This is the upper edge of a bird cage's welded front panel. Positions are from the middle of its length.

- The panel is 610 mm wide, with a 10 mm square post down each side. The corners must be flush, with no open tube end.
- 37 wall wires of 2 mm enter 4 mm deep from below: 15 centred on the middle and 11 centred on each of -208 and +208 mm, all at 14.7 mm pitch. They lie 2.2 mm forward of the rail's mid-depth.
- Two M4 screws pass from front to back at mid-height, at -203 and +203 mm, into the roof frame behind.
- People lift the cage by this rail: allow 60 N at its middle.
- Coated 80 µm after welding; birds chew it.
- 20,000 a year.

A 10 mm square tube with a 1 mm wall matches the posts. Both ends are mitred, with the short side toward the wires, so rail and post close each other's ends and no cap is needed.

Taking the rail as held only at its ends, 60 N in the middle gives 60 x 600 / 4 = 9,000 N·mm. At a wire hole about 76 mm³ of section is left, so the stress is 118 MPa. S235 mild steel carries that.

The wire holes are 2.3 mm, so that 37 wires can be entered together, and they go through the lower wall only. The screw holes are 4.8 mm and pass through both walls; they stay clear of an M4 screw after coating.

The tube is sawn, and the long row is drilled on a CNC machine, because its pitch has to match the welded mesh.

CAD program (CadQuery, mm):

```python
"""Top rail. Its underside, where the wires enter, faces +y and its front faces +z."""

import cadquery as cq

TUBE = 10
TUBE_WALL, TUBE_R = 1, 1.5
WIRE, CROSS, PITCH = 2, 3, 14.7  # mesh wire, cross wire (rib), spacing of mesh wires
SINK = 0.3  # crossing wires sink into each other as they are resistance welded
REST = (WIRE + CROSS) / 2  # a wire that only lies on a rib
LAYER = REST - SINK  # ribs lie in the middle of a frame, the wires so far off it
WIRE_HOLE = 2.3
CAGE_W = 610
INNER_W = CAGE_W - 2 * TUBE
DOORWAY_WIRES = 15
BAY_WIRES = 11
RAIL_SCREWS = (-203, 203)
M4_HOLE = 4.8
DOORWAY_W = 222
BAY_W = (INNER_W - DOORWAY_W) / 2 - TUBE
BAY_X = (INNER_W - BAY_W) / 2


def spaced(count, pitch=PITCH):
    return [(k - (count - 1) / 2) * pitch for k in range(count)]


FRONT_WIRES = spaced(DOORWAY_WIRES) + [bay + x for bay in (-BAY_X, BAY_X) for x in spaced(BAY_WIRES)]


def bar(length, size, radius):
    """Square bar along x with rounded edges."""
    return cq.Workplane("YZ").rect(size, size).extrude(length / 2, both=True).edges("|X").fillet(radius)


def tube(length, size=TUBE):
    """Square tube along x. Mitred ends have their short side toward +y."""
    stock = length + 2 * size
    outside = bar(stock, size, TUBE_R)
    inside = bar(stock, size - 2 * TUBE_WALL, TUBE_R - TUBE_WALL)
    middle = (length - size) / 2
    mitres = (
        cq.Workplane("XY")
        .polyline([
            (-middle - size, -size),
            (middle + size, -size),
            (middle - size, size),
            (-middle + size, size),
        ])
        .close()
        .extrude(size, both=True)
    )
    return outside.cut(inside).intersect(mitres)


length = CAGE_W

result = (
    tube(length)
    .copyWorkplane(cq.Workplane("XY", origin=(0, 0, TUBE / 2)))
    .pushPoints([(x, 0) for x in RAIL_SCREWS])
    .hole(M4_HOLE)
    .copyWorkplane(cq.Workplane("XZ", origin=(0, TUBE / 2, 0)))
    .pushPoints([(x, LAYER) for x in FRONT_WIRES])
    .circle(WIRE_HOLE / 2)
    .cutBlind(TUBE / 2)
)
```
